Where a servo's flat lead leaves its metal case, something must guard the wires and also hold down the end of the circuit board; 3,000 a year. The lead is three wires of 1.3 mm side by side, centred 4.2 above the case's underside. Its way out is a notch 5.6 wide that flares to 6.6 over the wall's last 0.5 mm, bounded below by the board's top at 2.9 and above by the next case part at 7.6. Inside, the room ends in an arc of radius 5.2 whose centre is 6.0 in from the outer face, and there is space back to 2.6 from that face. Nothing may stand out, because the servo tips through a tight frame opening, and the lead gets pulled and pushed in handling.

Holding the board down needs a lasting push from a part with loose tolerances, so I mould it in NBR and let the closed case squeeze it. It is 5.1 high in a gap of 4.7: 0.2 mm of squeeze above and below, about 8%, which presses on board and lead together.

In plan it fills the notch and ends flush with the outer face. Inside, a flange 0.6 wider on each side follows the room's round end and stops the rubber from being pulled out. The flare at the outer face stops it from being pushed in.

The lead's slot is 3.9 x 1.3, the size of the three wires, so the squeeze grips them. It runs straight through, and a side core forms it while the mould opens upward. The slot is closed all round, so the grommet goes onto the lead before the wires are soldered.

The model, in build123d:

```python
"""Grommet, in its place in the case: z = 0 is the case's underside, y = 0 the middle of its length, 11.5 in from the outer face."""

from build123d import *

CASE_L = 23
LOW_SEAM_Z = 7.6
OUTPUT_Y = 5.5
ROOM_W = 10.4  # the round-ended room in cover and bottom
LEDGE_Z = 2.1
BOARD_T = 0.8
BOARD_TOP_Z = LEDGE_Z + BOARD_T
WIRE_D = 1.3
NOTCH_W, NOTCH_Z, NOTCH_FLARE, EXIT_Z = 5.6, BOARD_TOP_Z, 0.5, 4.2  # in the bottom's end wall; the lead leaves low
GROMMET_FLANGE, GROMMET_INNER_Y = 0.6, 8.9  # flush outside, so that the servo tips into its frame lead first
GROMMET_SQUEEZE = 0.2  # above and below: the closed case presses the rubber onto lead and board


def level(z):
    return Plane.XY.offset(z)


def notch():
    """The grommet's way through the end wall, in plan; its flared mouth keeps the rubber from being pushed in."""
    side = [(NOTCH_W / 2, GROMMET_INNER_Y), (NOTCH_W / 2, CASE_L / 2 - NOTCH_FLARE), (NOTCH_W / 2 + NOTCH_FLARE, CASE_L / 2)]
    with BuildSketch() as plan:
        Polygon(*side, *((-x, y) for x, y in reversed(side)), align=None)
    return plan.sketch


with BuildPart() as grommet:
    with BuildSketch(level(NOTCH_Z - GROMMET_SQUEEZE)):
        with Locations((0, GROMMET_INNER_Y)):  # inner flange: shaped to the room's end, it holds the board down
            Rectangle(NOTCH_W + 2 * GROMMET_FLANGE, CASE_L, align=(Align.CENTER, Align.MIN))
        with Locations((0, OUTPUT_Y)):
            Circle(ROOM_W / 2, mode=Mode.INTERSECT)
        add(notch())
    extrude(amount=LOW_SEAM_Z - NOTCH_Z + 2 * GROMMET_SQUEEZE)
    with BuildSketch(Plane.XZ), Locations((0, EXIT_Z)):  # slot for the flat lead
        SlotCenterToCenter(2 * WIRE_D, WIRE_D)
    extrude(amount=-CASE_L, mode=Mode.SUBTRACT)

result = grommet.part
```
